Sideways positions count from the robot's centre line.

- Upper or lower member of the frame that holds a camera boom to two uprights. Both members are the same.
- Uprights: 45 mm wide, at ±470 mm. Clamp plates join the frame to them.
- Short 25 mm square posts tie the two members together at ±45, ±370 and ±470 mm.
- The boom bolts on in front with M8 bolts at ±110 and ±410 mm, tightened to 15 N m.
- Round spacers stand between boom and member. Each has a 13 mm spigot, 21.8 mm long, that reaches into the member to stop it being crushed.
- Load: 15 kg of boom, at 3 g.
- Outdoors; it rides high, so weight matters.
- 20 a year.

A 25 × 25 × 3 tube in 6061-T6 matches the posts, so the welds lie on flush faces. Its inside depth also suits the spigots: from the front face to the far wall is 22 mm, and the 21.8 mm spigot stops 0.2 short. The spacer's shoulder bears first, and the spigot then supports the walls against the bolt's 9 kN.

As a hard check, let one member alone carry the whole boom at mid-span: 15 × 9.81 × 3 × 0.94 / 4 = 104 N m, or about 64 MPa. Welded 6061 yields near 110, and in service two members and their posts share the load.

The length is 985 mm, so the ends finish flush with the uprights' outer faces. At each of the four bolt places a 9 mm hole passes through both walls, and the front wall is opened to 14 mm for the spigot. Saw and drilling jig do it all.

The part in CadQuery (millimetres):

```python
"""Carrier tube. It lies along z, with the robot's centre line at z = 0; +x is the front, towards the boom."""

import cadquery as cq

CLEAR = {3: 3.4, 4: 4.5, 5: 5.5, 6: 6.6, 8: 9, 10: 11, 12: 13, 16: 16.5, 20: 20.5}  # clearance holes

MAST = 45
MAST_Y = 470
BOOM_TUBE = 25, 25, 3, 3.5
CARRIER_HALF = MAST_Y + MAST / 2
TRUSS_BOLT_Y = (-410, -110, 110, 410)
SPIGOT_HOLE = 14


def box_tube(section, length):
    """A length of rectangular tube along z, centred on the origin."""
    w, h, wall, radius = section
    outside = cq.Workplane("XY").box(w, h, length).edges("|Z").fillet(radius)
    bore = cq.Workplane("XY").box(w - 2 * wall, h - 2 * wall, length).edges("|Z").fillet(radius - wall)
    return outside.cut(bore)


bolt_spots = [(0, z) for z in TRUSS_BOLT_Y]

tube = (
    box_tube(BOOM_TUBE, 2 * CARRIER_HALF)
    # bolt holes along x, through both walls
    .copyWorkplane(cq.Workplane("YZ"))
    .pushPoints(bolt_spots)
    .circle(CLEAR[8] / 2)
    .cutThruAll()
    # spigot holes, through the front wall only
    .copyWorkplane(cq.Workplane("YZ"))
    .pushPoints(bolt_spots)
    .circle(SPIGOT_HOLE / 2)
    .cutBlind(100)
)

result = tube
```
